The magnet that opens a motor's spring brake is an iron pot with a ring-shaped groove. Design the coil that goes into it.

- Groove: radius 22 to 43 mm, 24 mm deep. An insulating washer 0.6 mm thick covers its floor.
- The coil is potted in resin, which must surround it by at least 0.8 mm at the sides and at the open face, where a steel plate strikes the pot.
- Supply: 167 V DC, on for as long as the motor runs.
- At least 1,300 ampere-turns at 20 °C, and at most 40 W.
- The pot is cooled by the motor's fan.
- 5,000 a year.

Heat and pull both improve with more copper, so the coil fills the groove as far as the resin allows. It is a plain ring, radius 23 to 42 mm and 22 long. That leaves 1 mm of resin on each side and 0.9 mm at the open face, where the resin ends 0.5 mm below the iron.

For a given voltage, the wire's section and the mean turn set the ampere-turns. The mean turn is π x 65 = 204 mm. Enamelled copper wire of 0.2 mm has 0.0314 mm², so the coil gives 167 x 0.0314 / (0.0000175 x 204) = about 1,470 ampere-turns.

The number of turns then sets the heat. The ring's section is 19 x 22 = 418 mm² and takes 7,050 turns at a fill of 0.53, which is practical for round wire. Resistance is about 800 ohm and the power 35 W.

A rectangular section lets it be wound on a plain former, then taped and potted.

The part in build123d (millimetres):

```python
"""Brake coil."""

from build123d import *

COIL_R = (23, 42)
COIL_L = 22


def outline(points):
    """A face through (u, v) corners; a third number rounds that corner."""
    with BuildSketch() as face:
        Polygon(*[p[:2] for p in points], align=None)
        for u, v, radius in (p for p in points if len(p) > 2):
            fillet(face.vertices().sort_by_distance((u, v, 0))[0], radius)
    found = face.sketch.face()
    return found if found.normal_at().Z > 0 else -found


def turned(*points):
    """A solid of revolution about Z through (radius, z) corners."""
    with BuildPart() as part:
        with BuildSketch(Plane.XZ):
            add(outline(points))
        revolve(axis=Axis.Z)
    return part.part


result = turned((COIL_R[0], 0), (COIL_R[1], 0), (COIL_R[1], COIL_L), (COIL_R[0], COIL_L))
```
